Satellite antennas steer our harvester, and each stands on top of a tubular mast. Something must close the tube and hold the antenna: that is this part.

The mast is a steel tube, 40 mm outside and 34 mm inside, cut square. Call its end z = 0. The antenna's cable leaves through a 14 mm hole in the tube's wall, centred at z = -45, and needs the bore free there. The antenna weighs 380 g. Its flat foot has a 5/8-11 UNC socket, 22 mm deep, threaded from 4 mm inward. The foot must sit at z = 12.

Expect 5 g of shaking, so about 19 N, and rain all season. Two masts per machine, 60 pieces a year.

Everything here is round and on one axis, so it is turned from 40 mm S235 bar in one piece, threaded, and welded to the tube. The weld also closes the mast's top against rain.

A spigot of 33.6 mm drops into the 34 mm bore and centres the plug while it is welded. It is 12 mm deep, well above the cable hole, whose upper edge is 38 mm down.

The collar has the mast's own 40 mm diameter, so the bar's skin needs no cut there. It is 12 mm high and gives the antenna its flat seat.

The 5/8-11 stud stands 18 mm above the seat. The socket is 22 mm deep, so the antenna tightens on the collar before the stud can bottom. At 19 N the stud is far stronger than it needs to be; the socket sets its size.

The part in CadQuery (millimetres):

```python
"""Mast plug."""

import cadquery as cq

MAST_WALL = 3
MAST_D = 40
STUD = (15.875, 2.309, 18)  # 5/8-11 UNC, as on a survey pole

r, spigot = MAST_D / 2, MAST_D / 2 - MAST_WALL - 0.2

plug = (
    cq.Workplane("XY", origin=(0, 0, -12))
    .circle(spigot)
    .extrude(12)
    .faces("<Z")
    .edges()
    .chamfer(1)
    .faces(">Z")
    .workplane()
    .circle(r)
    .extrude(12)
    .faces(">Z")
    .edges()
    .chamfer(1)
    .faces(">Z")
    .workplane()
    .circle(STUD[0] / 2)
    .extrude(STUD[2])
    .faces(">Z")
    .edges()
    .chamfer(1.5)
)

result = plug
```
